A sheet steel control box stands on a single post, and its 1.5 mm floor is too thin to take the post's load alone. Add a part inside the box that spreads it. Datum: the middle of the control board, on the floor's upper face.

- Post: axis at (−29, −3), with a flange under the floor. Its four M5 screws come up from below, 24 mm from the axis, to the front, back, left and right.
- A rubber grommet for a wire, 18 mm across, stands in the floor on the post's axis.
- The board rests on four 4.2 mm pillars fixed in the floor, at x ±55 and y ±37, and lies 12.5 mm above the floor.
- Room: 150 mm wide, 50 mm to front and back.
- Moment from a push on the box and its own weight: 8.5 N m.
- Needed: 200 a year.

Across the post's holes a 96 mm strip of the 1.5 mm floor has about 27 mm³ of section modulus, so 8.5 N m would mean some 320 MPa and a permanent bend. A 6 mm aluminium plate on top of it has 360 mm³ there and sees 24 MPa.

It is a flat laser-cut part of 142 x 96 mm, which nearly fills the room and so leads the load out to where the box's walls stiffen the floor. The thickness also gives the post's M5 screws 6 mm of thread. They pass through flange and floor and need no nuts, which nobody could hold under the board.

Four M4 threads near the left and right edges, at x ±65, tie the plate to the floor with screws from below. Holes of 8 mm let the board's pillars through, and a 26 mm hole clears the grommet. About 6 mm of air remains under the board.

CAD program (FreeCAD, mm):

```python
"""Floor plate. The origin lies on the floor's upper face, 183 mm in front of the board's middle."""

import math
import FreeCAD as App
import Part
from FreeCAD import Vector

SIDES = (-1, 1)
CASE_AT = (205, 290, 346)
BOARD_Y = 183
BOARD_HOLES = (110, 74)
POST_AT = (176, 470)
POST_PCD = 48
FLOOR_HOLE = 14
DOUBLER, DOUBLER_SCREWS = (142, 96, 6), (130, 46)  # under the board


def circle_of(pcd, count, start=45):
    return [(pcd / 2 * math.cos(a), pcd / 2 * math.sin(a)) for a in (math.radians(start + 360 * k / count) for k in range(count))]


def corners_of(width, depth):
    return [(a * width / 2, b * depth / 2) for a in SIDES for b in SIDES]


def holes(points, d, depth):
    """Cylinders that go right through a plate of that depth."""
    return [Part.makeCylinder(d / 2, depth + 2, Vector(x, y, -1)) for x, y in points]


POST_SCREWS = [(POST_AT[0] + x, POST_AT[1] + y) for x, y in circle_of(POST_PCD, 4, start=0)]
CASE_SCREWS = [(x - CASE_AT[0], y - CASE_AT[1]) for x, y in POST_SCREWS]
BOARD_POSTS = [(x, BOARD_Y + y) for x, y in corners_of(*BOARD_HOLES)]
POST_IN_CASE = (POST_AT[0] - CASE_AT[0], POST_AT[1] - CASE_AT[1])
FLOOR_SCREWS = [(x, BOARD_Y + y) for x, y in corners_of(*DOUBLER_SCREWS)]

width, depth, top = DOUBLER
# leads the post's moment to the case's walls
part = Part.makeBox(width, depth, top, Vector(-width / 2, BOARD_Y - depth / 2, 0))
part = part.makeFillet(5, [e for e in part.Edges if e.BoundBox.ZLength > top / 2])
tools = holes(BOARD_POSTS, 8, top)
tools += holes([POST_IN_CASE], FLOOR_HOLE + 12, top)
tools += holes(CASE_SCREWS, 5, top)  # M5 threads
tools += holes(FLOOR_SCREWS, 4, top)  # M4 threads

result = part.cut(Part.makeCompound(tools))
Part.show(result)
```
